Each leg of a zinc gripper jaw must be pinned to the end of its steel shaft, without play that grows over 10 million swings. From the shaft's end face outward, the leg has a reamed 4 mm hole, 1.7 mm long with a 0.3 mm chamfer at its outer end, and then a hexagonal pocket, 5.8 mm across flats, that starts at 1.75 mm and is 3.3 mm deep; nothing may stand out of it. Inward, the shaft has a 4 mm seat 1.6 mm deep, then an M3 thread usable from 2.4 to 7.5 mm. The pin carries 146 N across its axis, and zinc creeps under lasting pressure. It must come out with a hex key. 20,000 are used each year.

The screw has two jobs, locating and clamping, and the zinc should see only the first. A shoulder of 3.96 mm fits the reamed hole and the shaft's seat with 0.04 mm of play. It is 3.45 mm long, so it lands on the seat's steel floor while the head stays 0.1 mm clear of the zinc. The preload, about 1 kN at 0.6 N m, never passes through the leg and cannot creep away there. But only 0.8 mm of screw stretches between the seat's floor and the thread, so a few microns of settling would free it. A removable thread locker keeps it from turning out, and still lets a hex key undo it.

Across the shoulder, 146 N gives 12 MPa of shear, and 26 MPa on the 1.4 mm of zinc inside the chamfer.

The 5 mm of M3 thread reaches 6.6 mm into the shaft, short of the thread's end. The cap head, 5.5 by 3 mm with a 2.5 mm hex socket, ends 0.2 mm below the pocket's mouth.

At 20,000 a year the screw is cold headed in two blows from 23MnB4 and thread rolled, then hardened to class 8.8 and zinc plated.

The part in FreeCAD (millimetres):

```python
"""Jaw screw. Z points outward along the shaft; z = 0 is the head's underside, 1.85 mm outside the shaft's end face."""

import math
import FreeCAD as App
import Part
from FreeCAD import Vector

EDGE_BREAK = 0.3
SCREW_M = 3
SHAFT_END_PLAY = 0.1  # of the shaft between the jaw's two legs
SHAFT_SEAT_DEPTH = 1.6  # for the jaw screw's shoulder
HEAD_D = 5.5  # as ISO 4762 M3
HEAD_H = 3
HEAD_KEY = 2.5
HEAD_SOCKET = 1.6
HEAD_GAP = 0.1
SHOULDER_PLAY = 0.04
JAW_SCREW_THREAD = 5
HEX_FLOOR_X = 14.7
JAW_HOLE_D = 4  # reamed in line for the screws' shoulders
KEYSEAT_SPAN = 26
SHAFT_L = KEYSEAT_SPAN - SHAFT_END_PLAY
SHOULDER_D = JAW_HOLE_D - SHOULDER_PLAY
SHOULDER_L = HEX_FLOOR_X + HEAD_GAP - SHAFT_L / 2 + SHAFT_SEAT_DEPTH
DOWN = Vector(0, 0, -1)


def lead_in(point, way, d, size=EDGE_BREAK):
    """The 45 degree chamfer at the mouth of a hole that runs from the point along way."""
    length = size + 0.1
    root_r = d / 2 + size
    return Part.makeCone(root_r, root_r - length, length, point, way)


def chamfer_end(shape, z, size):
    """Chamfers the edges that lie at height z."""
    edges = [e for e in shape.Edges if abs(e.CenterOfMass.z - z) < 1e-4]
    return shape.makeChamfer(size, edges)


def cap_head():
    """As ISO 4762 M3, standing on z = 0."""
    head = chamfer_end(Part.makeCylinder(HEAD_D / 2, HEAD_H), HEAD_H, EDGE_BREAK)
    corner_r = HEAD_KEY / 2 / math.cos(math.radians(30))
    corners = [
        Vector(corner_r * math.cos(math.radians(60 * i)), corner_r * math.sin(math.radians(60 * i)), HEAD_H)
        for i in range(6)
    ]
    hexagon = Part.Face(Part.makePolygon(corners + corners[:1]))
    head = head.cut(hexagon.extrude(DOWN * HEAD_SOCKET))
    return head.cut(lead_in(Vector(0, 0, HEAD_H), DOWN, HEAD_KEY))


def make_jaw_screw():
    """A cap screw with a fitting shoulder."""
    shoulder = Part.makeCylinder(SHOULDER_D / 2, SHOULDER_L, Vector(0, 0, -SHOULDER_L))
    shoulder = chamfer_end(shoulder, -SHOULDER_L, 0.1)
    length = SHOULDER_L + JAW_SCREW_THREAD
    thread = Part.makeCylinder(SCREW_M / 2, length, Vector(0, 0, -length))
    thread = chamfer_end(thread, -length, EDGE_BREAK)
    return cap_head().fuse(shoulder).fuse(thread).removeSplitter()


result = make_jaw_screw()
Part.show(result)
```
